- Rear cup of a drone's loudspeaker horn; holds the amplifier and hangs the horn. Datum: horn axis and the seat of the front bell.
- Bell: 59 mm across at the seat, with a spigot 54.2 mm wide and 2 deep.
- A driver, 31 mm wide, reaches 14 behind the seat.
- Amplifier board: 45 mm wide, 1.6 thick, front face 30 behind the seat; three M2.5 screws at radius 19 come in from behind and hold it against spacers that reach forward to the bell.
- Cable enters at the back on the axis, in a snap-in bushing: hole 8 mm with flats at 7.3, wall 1.5, reaching 7.2 inward.
- Pilot lamp: 8 mm hole, bezel 15, seen from outside.
- Pivot: M4 across the craft, 40 from the axis and 8 behind the seat, pressed with 210 N against a 16 mm rubber washer.
- Horn weighs 0.18 kg. Full sun, vibration; 500 a year.

ASA stands the sun, and a moulded cup can carry pivot, board seats and cable entry in one piece. The wall is 2 mm.

Depth follows from the stack. The cable bushing reaches 7.2 mm inward, so three bosses hold the board 8.4 mm from the back. With the 1.6 mm board and 30 mm to the seat, the cup is 40 mm deep. It widens from 50 to 59 mm, which clears the board and lets the part leave the mould easily.

The pivot lug is 4 mm thick at the hole and has an 8 mm radius to back the rubber washer. It runs up to the rim, so it joins the cup over a long edge. Round the cable hole the wall is thinned from inside to the bushing's 1.5 mm. The pivot and the lamp hole run across the mould's pull and are drilled afterwards. Three 3 mm vents pierce the back.

The part in CadQuery (millimetres):

```python
"""Horn housing. A cup that opens toward +z, with its lug on -x.

The origin is on the horn's axis at the outer face of the back; the bell's seat is at z = 40.
"""

import math
import cadquery as cq

WALL, ROOT = 2, 0.6  # wall and root radius of the mouldings
DRAFT, PIN_DRAFT = 1, 0.6
M25_CLEAR = 2.7
M4_CLEAR = 4.3
BOARD_THICK = 1.6
PIVOT_OFF = 40
PIVOT_ALONG = 32
HOUSING_R, HOUSING_LENGTH = (25, 29.5), 40
HORN_BOLT_R = 19
HORN_BOLTS = (60, 180, 300)
HORN_BOSS_D = 5.6
HORN_SPACER = 30
AMP_Z = HOUSING_LENGTH - HORN_SPACER - BOARD_THICK
PILOT_D = 8
PILOT_Z = 17
PILOT_ANGLE = 250
HORN_VENT_R, HORN_VENT_D = 13, 3  # in the housing's back
RELIEF_HOLE = (8, 7.3)
RELIEF_PANEL = 1.5
RELIEF_HEAD = (11, 4.8)
LUG_THICK, LUG_R = 4, 8


def polar(radius, angle, across=0):
    a = math.radians(angle)
    return radius * math.cos(a) - across * math.sin(a), radius * math.sin(a) + across * math.cos(a)


def lean(height, angle=DRAFT):
    return height * math.tan(math.radians(angle))


HORN_POSTS = [polar(HORN_BOLT_R, a) for a in HORN_BOLTS]
HORN_VENTS = [polar(HORN_VENT_R, a + 60) for a in HORN_BOLTS]


def housing_radius(z):
    return HOUSING_R[0] + (HOUSING_R[1] - HOUSING_R[0]) * z / HOUSING_LENGTH


def cones(points, r1, r2, height):
    cone = cq.Solid.makeCone(r1, r2, height)
    return cq.Workplane("XY").pushPoints(points).eachpoint(lambda loc: cone.moved(loc), True)


HOUSING_SLOPE = math.degrees(math.atan2(HOUSING_R[1] - HOUSING_R[0], HOUSING_LENGTH))
PILOT_SEAT = cq.Plane(
    origin=(*polar(housing_radius(PILOT_Z), PILOT_ANGLE), PILOT_Z),
    normal=(*polar(1, PILOT_ANGLE), -lean(1, HOUSING_SLOPE)),
)
drilled = True

tip = -PIVOT_OFF - LUG_R
lug_top = LUG_THICK / 2 + lean(HOUSING_LENGTH - PIVOT_ALONG, PIN_DRAFT)
lug_foot = lug_top - lean(HOUSING_LENGTH, PIN_DRAFT)
lug_section = (
    cq.Workplane("YZ")
    .polyline([(-lug_foot, 0), (lug_foot, 0), (lug_top, HOUSING_LENGTH), (-lug_top, HOUSING_LENGTH)])
    .close()
    .extrude(2 * PIVOT_OFF, both=True)
)
lug = (
    cq.Workplane("XZ")
    .polyline([
        (-HOUSING_R[0], 14),
        (-HOUSING_R[0], HOUSING_LENGTH),
        (tip - 0.5, HOUSING_LENGTH),
        (tip, PIVOT_ALONG - LUG_R + 1),
    ])
    .close()
    .extrude(LUG_THICK, both=True)
    .edges(cq.selectors.NearestToPointSelector((tip, 0, PIVOT_ALONG - LUG_R + 1)))
    .fillet(LUG_R)
    .intersect(lug_section)
)

cavity = cq.Solid.makeCone(
    housing_radius(WALL) - WALL, HOUSING_R[1] - WALL, HOUSING_LENGTH - WALL, pnt=cq.Vector(0, 0, WALL)
)
housing = (
    cq.Workplane(obj=cq.Solid.makeCone(*HOUSING_R, HOUSING_LENGTH))
    .faces("<Z")
    .edges()
    .fillet(1.5)
    .union(lug)
    .cut(cq.Workplane(obj=cavity))
    .union(cones(HORN_POSTS, HORN_BOSS_D / 2 + lean(AMP_Z), HORN_BOSS_D / 2, AMP_Z))
    .edges(cq.selectors.BoxSelector((-30, -30, WALL - 0.01), (30, 30, WALL + 0.01)))
    .fillet(ROOT)
    .cut(cones(HORN_POSTS, M25_CLEAR / 2, M25_CLEAR / 2 + lean(AMP_Z, PIN_DRAFT), AMP_Z))
)

relief = (
    cq.Workplane("XY")
    .circle(RELIEF_HOLE[0] / 2)
    .extrude(WALL)
    .intersect(cq.Workplane("XY").rect(2 * RELIEF_HOLE[0], RELIEF_HOLE[1]).extrude(WALL))
)
# the bushing's barbs seat here
relief_head = cq.Solid.makeCone(
    RELIEF_HEAD[0] / 2, RELIEF_HEAD[0] / 2 + 1, WALL - RELIEF_PANEL, pnt=cq.Vector(0, 0, RELIEF_PANEL)
)
vents = cq.Workplane("XY").pushPoints(HORN_VENTS).circle(HORN_VENT_D / 2).extrude(2 * WALL)
housing = housing.cut(relief).cut(cq.Workplane(obj=relief_head)).cut(vents)

if drilled:
    pivot = (
        cq.Workplane("XZ")
        .center(-PIVOT_OFF, PIVOT_ALONG)
        .circle(M4_CLEAR / 2)
        .extrude(LUG_THICK, both=True)
    )
    pilot = cq.Workplane(PILOT_SEAT).circle(PILOT_D / 2).extrude(2 * WALL, both=True)
    housing = housing.cut(pivot).cut(pilot)

result = housing
```
